- Heated top of a laboratory stirrer, on which the beaker stands. Datum: the centre of its upper face.
- Beaker: up to 132 mm across, 25 N full, no overhang. 100 N may be pressed on the middle.
- Below it: a heat-spreading disc, 126 mm across and 3 mm thick, held flat against its underside by studs welded there. One stud is the earth connection.
- Magnets turn 13 mm below the datum and must pull a stir bar through this part.
- A drip shoulder slopes from 17.5 mm below the datum at 59 mm radius to 21.5 mm below at 68 mm. Spills must fall on it, and cooling air must leave above it.
- Up to 195 °C; boil-overs, water, 70% ethanol.
- 20,000 a year.

Spills have to run past the heater, so the plate is an inverted cup whose skirt sheds them onto the shoulder. It is 135 mm across for the 132 mm beaker. The 14 mm skirt ends about 7 mm above the shoulder, which leaves the air its way out.

The magnets' field must pass, so the sheet is stainless 304 and not carbon steel. At 0.8 mm it takes weld studs and keeps the magnets close; the disc behind it gives stiffness and spreads the heat.

The cup is blanked, drawn and trimmed. It is shallow, with a blank only about 1.2 times the cup's diameter, so one draw is enough. The edge radius is 4 mm outside and 3.2 mm inside, which leaves a flat 127 mm across for the 126 mm disc.

White enamel covers the outside against spills and cleaning. The underside stays bare for the studs and the earth.

The model, in CadQuery:

```python
"""Top plate."""

import cadquery as cq

PLATE_D = 135
PLATE_H = 14
PLATE_T = 0.8
PLATE_R = 4


def plate_body(inset, high=PLATE_H):
    """The plate as a solid, its top at z = 0; inset by the sheet, the punch that draws it."""
    return (
        cq.Workplane("XY", origin=(0, 0, -high))
        .circle(PLATE_D / 2 - inset)
        .extrude(high - inset)
        .faces(">Z")
        .edges()
        .fillet(PLATE_R - inset)
    )


result = plate_body(0).cut(plate_body(PLATE_T))
```
